This is the upper half of a racing quadcopter's 104 mm long slide-in battery, 3,000 a year, and it closes a tray 39 mm wide whose locating tongue is 36.8 mm wide and 1.2 mm high. From the joint plane, the front face and the centre plane: four cells, together 32.5 mm wide and 81 mm long, start 16.7 mm back and reach 22.1 mm up; a connector 20 mm wide at the front reaches 1.4 mm up; the upright power board that carries it, 32.6 mm wide with its front 7.2 mm back, reaches 16.9 mm up and is pulled forward when the pack is unplugged; a 30 × 12 mm circuit board, centred 9 mm back with its top 19.3 mm up, has an 11.2 × 4.4 mm key 11.6 mm back and four 3.4 × 1.4 mm lights at 6 mm pitch 7.1 mm back. A sprung catch 14 mm wide must be pushed down as the pack slides forward, then rise to 13.7 mm with its face 2.8 mm back, and drops 2.2 mm for release; heat must escape at full current, and propeller tips pass 29 mm from the centre plane. The deck's side rails end 0.2 mm below the joint plane, but rise beside the front 8 mm of the case, where they stand 42.9 mm apart.

The catch decides the front wall. A notch 15.6 mm wide ends 12.1 mm above the joint, so the risen catch overlaps the wall by 1.6 mm and clears it by 0.6 mm when pressed. The wall is about 2.4 mm thick there, against 1.2 mm for the roof. A 35-degree ramp on its outer edge pushes the catch down on the way in. It leaves 0.7 mm of wall at the notch's edge, and the full thickness begins 1.2 mm higher.

I mould the case in PC, which is tough in crashes and can be welded to a tray of the same plastic. The sides are about 42 mm apart at the foot, so they overhang the tray, clear the deck's raised rails by 0.4 mm a side and stay well inside the propellers. Sunk panels in the flanks need a slide on each side of the mould.

The roof crowns 26 mm above the joint and leaves air over the cells, with four vents for the heat. A recess in front holds the openings for key and lights. Four 2.2 mm posts under the roof set the board's height.

CAD program (build123d, mm):

```python
"""Battery top case, in the quadcopter's frame: the joint plane is at z = 33.9, the front face at y = -23.4, and +y points to the rear."""

import functools
import math
from build123d import *

DRAFT = math.tan(math.radians(1))
SLIGHT = math.tan(math.radians(0.6))


def pair(x, y):
    return [(x, y), (-x, y)]


PACK = [(-24, 20.4, 50.5, 17.7, 54.2, 56.1), (-13, 20.1, 53.1, 17.4, 56.8, 58.6), (2, 19.7, 55, 17.2, 58.2, 59.7), (26, 19.4, 55.6, 17, 58.6, 60),
        (55, 19, 55.2, 16.7, 58.1, 59.5), (82, 18.6, 54.2, 16.2, 57.1, 58.4)]
PACK_RIDGE = (0.8, 0.6)
CATCH_W = 14
NOTCH_Z = 46
CATCH_WALL = 2.6
CATCH_RAMP = math.tan(math.radians(35))
PACK_Y = -23.4
PACK_END = 80.6
PACK_Z = 24.7
RIM_Z = 33.9
PACK_HALF = 21.1
CASE_WALL = 1.2
TRAY_T = 1.1
TRAY_FLOOR = PACK_Z + TRAY_T
FLANK = [(-11, 35), (69, 35), (63.5, 51), (-6.5, 51)]
FLANK_FLOOR, FLANK_R = [(-7.5, 36.4), (65, 36.4), (59.5, 48.6), (-1.5, 48.2)], (0.6, 0.6, 3, 3)
CORNER_NOTCH, NOTCH_DEPTH = [(76.2, 36.5), (82, 36.3), (82, 52.2), (74.2, 52)], 0.8
GAUGE_Y, GAUGE, GAUGE_Z = -13.4, (24.6, 10.4), 56.7
KEY_Y, KEY, LAMP_Y, LAMPS_X, LAMP = -11.8, (11.2, 4.4), -16.3, (-9, -3, 3, 9), (3.4, 1.4)
VENT, VENT_PITCH, VENTS = [(10.4, 12.2), (13.4, 21.9), (6.2, 21.9), (4.8, 18.3)], 14.5, 4
SOCKET = (20, 7.2, 9.5)
POWER_Y = PACK_Y + SOCKET[1]
BULKHEAD_Z = (44.4, 50.8)
WEB_X = 15.5
BMS_Z = 52.2
BMS_T = 1.0
BMS_POSTS = pair(13.5, -18.9) + pair(13.5, -9.9)


def spot(axis, point, at):
    """A point of a section square to an axis. X: (y, z); Y: (x, z); Z: (x, y)."""
    a, b = point
    return Vector({"X": (at, a, b), "Y": (a, at, b), "Z": (a, b, at)}[axis])


def inset(points, d):
    """The polygon with every side moved inward by d."""
    area = sum(a[0] * b[1] - b[0] * a[1] for a, b in zip(points, points[1:] + points[:1]))
    out = []
    for before, here, after in zip(points[-1:] + points, points, points[1:] + points[:1]):
        m, n = [Vector(p[1] - q[1], q[0] - p[0]).normalized() for p, q in ((before, here), (here, after))]
        corner = Vector(here) + (m + n) * (math.copysign(1, area) * d / (1 + m.dot(n)))
        out.append((corner.X, corner.Y))
    return out


def lofted(axis, *sections):
    """A flat-sided solid through polygons, each given as (points, place on the axis)."""
    return Solid.make_loft([Wire.make_polygon([spot(axis, p, at) for p in points]) for points, at in sections], ruled=True)


def prism(axis, points, start, end, draft=0.0):
    """A polygon drawn along an axis; it narrows from start to end by the draft."""
    return lofted(axis, (points, start), (inset(points, draft * abs(end - start)), end))


def oblong(a0, a1, b0, b1):
    return [(a0, b0), (a1, b0), (a1, b1), (a0, b1)]


def peg(axis, centre, start, end, d, draft=0.0):
    """A round pin along an axis, d across at its start."""
    a, b = spot(axis, centre, start), spot(axis, centre, end)
    plane, length = Plane(a, z_dir=b - a), abs(end - start)
    return Solid.make_cone(d / 2, d / 2 - draft * length, length, plane) if draft else Solid.make_cylinder(d / 2, length, plane)


def rounded(axis, centre, size, r, start, end, draft=0.0):
    """A rectangle with round corners drawn along an axis, of that size at its start."""
    a, b = spot(axis, centre, start), spot(axis, centre, end)
    with BuildPart() as block:
        with BuildSketch(Plane(a, x_dir=(0, 1, 0) if axis == "X" else (1, 0, 0), z_dir=b - a)):
            RectangleRounded(*size, r)
        extrude(amount=abs(end - start), taper=math.degrees(math.atan(draft)))
    return block.part.solid()


def blended(points, radii):
    """A flat wire through points, with a radius at each."""
    wire = Wire.make_polygon(points)
    for point, r in zip(points, radii):
        wire = wire.fillet_2d(r, [wire.vertices().sort_by_distance(point)[0]])
    return wire


def symmetric(half):
    """The whole outline from its half on the +x side."""
    return half + [(-x, y) for x, y in reversed(half)]


def sides(solid):
    return [solid, solid.mirror(Plane.YZ)]


def body_section(y, foot, side_top, crease, crown, bulge, ridge, widest=None):
    """A section of the body: flat bottom, two sides, two round shoulders, and a crowned roof that stands on a small step."""
    flanks = []
    for s in (1, -1):
        f, t, c, r = [Vector(s * x, y, z) for x, z in (foot, side_top, crease, (crease[0] - ridge[0], crease[1] + ridge[1]))]
        shoulder = (t + c) / 2 + Vector(s * (c.Z - t.Z), 0, abs(t.X - c.X)) * bulge
        side = Edge.make_three_point_arc(f, (s * widest, y, 0.4 * f.Z + 0.6 * t.Z), t) if widest else Edge.make_line(f, t)
        flanks.append([side, Edge.make_three_point_arc(t, shoulder, c), Edge.make_line(c, r)])
    roof = Edge.make_three_point_arc((-r.X, y, r.Z), (0, y, crown), r)
    return Wire([Edge.make_line(f, (-f.X, y, f.Z)), *flanks[0], roof, *flanks[1][::-1]])


def pack_plan(half, t=0.0, z=RIM_Z):
    """The battery in plan at a height: its front has draft, its rear leans forward between two cut corners."""
    front, rear = PACK_Y + t + DRAFT * (z - RIM_Z), PACK_END - t - 0.16 * (z - RIM_Z)
    return symmetric([(half, front), (half, rear - 2.4 - 0.5 * (half - PACK_HALF + t)), (PACK_HALF - 4.8 - 0.4 * t - 0.1 * (z - RIM_Z), rear)])


def gauge_pocket(t=0.0):
    """The recess for key and lights, or with t its underside, which keeps clear of the cells' front edges."""
    return rounded("Z", (0, GAUGE_Y), [s + t for s in GAUGE], 1.5 + t / 2, GAUGE_Z - t, GAUGE_Z + 4, -0.45)


@functools.cache
def pack_body(t=0.0):
    """The top case's outside, or with t its inside."""
    with BuildPart() as body:
        add(Solid.make_loft([body_section(y, (PACK_HALF - 2 * t, RIM_Z - 1), (18 - t if t else ws, zs + 0.3 * t), (wc - 0.8 * t, zc - 0.9 * t), zt - t, 0.02 if t else 0.08, PACK_RIDGE) for y, ws, zs, wc, zc, zt in PACK]))
        add(lofted("Z", *[(pack_plan(24, t, z), z) for z in (RIM_Z, 62)]), mode=Mode.INTERSECT)
        add(gauge_pocket(t), mode=Mode.SUBTRACT)
    return body.part


def pack_openings():
    """Vents, and the holes of the power key and the gauge lights."""
    vents = [prism("Z", [(x, y + k * VENT_PITCH) for x, y in inset(symmetric(VENT), -0.2)], 60.5, 56.3, 0.25) for k in range(VENTS)]
    lamps = [rounded("Z", (x, LAMP_Y), [s + 0.2 for s in LAMP], 0.6, GAUGE_Z + 0.2, GAUGE_Z - CASE_WALL) for x in LAMPS_X]
    return vents + lamps + [rounded("Z", (0, KEY_Y), [s + 0.3 for s in KEY], 1.35, GAUGE_Z + 0.2, GAUGE_Z - CASE_WALL)]


def pack_notches():
    """Ways for the socket and the catch in the front wall, and the ramp that presses the catch down."""
    ways = [prism("Z", oblong(-w / 2, w / 2, PACK_Y - 1, PACK_Y + 3), RIM_Z, top, DRAFT) for w, top in ((SOCKET[0] + 0.3, TRAY_FLOOR + SOCKET[2] + 0.1), (CATCH_W + 1.6, NOTCH_Z))]
    ramp = [(PACK_Y - 0.5, NOTCH_Z - 0.5), (PACK_Y + 1.9, NOTCH_Z - 0.5), (PACK_Y + 1.9, NOTCH_Z), (PACK_Y - 0.5, NOTCH_Z + 2.4 * CATCH_RAMP)]
    return ways + [prism("X", ramp, -CATCH_W / 2 - 0.55, CATCH_W / 2 + 0.55)]


flank = lambda z: PACK_HALF - 0.3 - 0.185 * (z - 35)
wall = lambda z: PACK_HALF - 0.115 * (z - RIM_Z + 1)
with BuildPart() as case:
    add(pack_body())
    with BuildPart(mode=Mode.SUBTRACT):
        add(pack_body(CASE_WALL))
        add([peg("Z", at, BMS_Z + BMS_T, 61, 2.2, -DRAFT) for at in BMS_POSTS], mode=Mode.SUBTRACT)
        add(prism("Z", oblong(-20, 20, PACK_Y - 1, PACK_Y + CATCH_WALL), NOTCH_Z - 2, 60, -SLIGHT), mode=Mode.SUBTRACT)  # a thicker wall for the catch
        add(sides(prism("Z", oblong(WEB_X - 0.2, 20, POWER_Y - 1.5, POWER_Y - 0.2), BULKHEAD_Z[0], 60, -SLIGHT)), mode=Mode.SUBTRACT)  # ribs just ahead of the power board's upper corners, which keep it from coming forward
    rims = [blended([(flank(z) + out, y, z) for y, z in points], FLANK_R) for points, out in ((FLANK_FLOOR, 0), (inset(FLANK, -0.7), 2.9))]
    add(sides(Solid.make_loft(rims, ruled=True)), mode=Mode.SUBTRACT)
    rims = [Wire.make_polygon([(wall(z) + out, y, z) for y, z in points]) for points, out in ((CORNER_NOTCH, -NOTCH_DEPTH), (inset(CORNER_NOTCH, -0.4), 1))]
    add(sides(Solid.make_loft(rims, ruled=True)), mode=Mode.SUBTRACT)
    add(pack_openings() + pack_notches(), mode=Mode.SUBTRACT)

result = case.part
```
